- Six per robot, 600 a year. Each anchors a guide roller under the wing of a sliding carriage.
- Datum: the wing's top face, on the roller's axis.
- The wing has a hole 8.5 across and 8 deep from above, then 6.5 across through the last 2.1.
- The roller hangs below on an M5 screw, driven from underneath. Its tip comes 4.1 above the wing.
- The carriage's middle part rises as a wall 6.5 from the axis. Plates may lie 9 above the wing.
- The part has to be held from above with a common socket while the screw is tightened.
- Load: about 100 N along the axis, either way, while rolling at up to 500 mm/s.
- Oil, dust and smoke.

The bush is a nut that also locates. It is turned from 303 stainless, which machines well, holds an M5 thread better than aluminium does, and doesn't rust.

An 8.47 mm body slides into the 8.5 mm hole. It is 7.5 mm long in an 8 mm hole, so the flange seats before the body reaches the bottom. The flange is 11 mm across and 1 mm thick, and spreads the screw's pull on the wing, 1 mm clear of the wall.

The wall also sets the hexagon. A socket for 8 mm is about 12 mm across, so it passes with 0.5 mm to spare. The hexagon stands 5 mm up, well under the 9 mm allowed, and covers the screw's tip. The thread runs right through, so the screw has over 11 mm of it, more than twice its diameter.

The model, in FreeCAD:

```python
"""Roller bush."""

import math

import FreeCAD as App
import Part
from FreeCAD import Vector

BUSH_D = 8.5
BUSH_L = 7.5
BUSH_AF, BUSH_HEAD, BUSH_FLANGE_D, BUSH_FLANGE_T = 8, 5, 11, 1  # an 8 mm socket, 12 across, passes beside the carriage's wall


def bore(d, depth, top):
    return Part.makeCylinder(d / 2, depth, top, Vector(0, 0, -1))


def hexagon(af, height):
    r = af / 2 / math.cos(math.pi / 6)
    points = [Vector(r * math.cos(i * math.pi / 3), r * math.sin(i * math.pi / 3), 0) for i in range(6)]
    return Part.Face(Part.makePolygon(points + points[:1])).extrude(Vector(0, 0, height))


def bush(throw):
    part = Part.makeCylinder(BUSH_D / 2 - 0.015, BUSH_L, Vector(0, 0, -BUSH_L))
    part = part.makeChamfer(0.3, [e for e in part.Edges if abs(e.CenterOfMass.z + BUSH_L) < 1e-6])
    flange = Part.makeCylinder(BUSH_FLANGE_D / 2, BUSH_FLANGE_T)
    part = part.multiFuse([flange, hexagon(BUSH_AF, BUSH_HEAD)]).removeSplitter()
    return part.cut(bore(5, BUSH_HEAD + BUSH_L, Vector(throw, 0, BUSH_HEAD)))


result = bush(0)
Part.show(result)
```
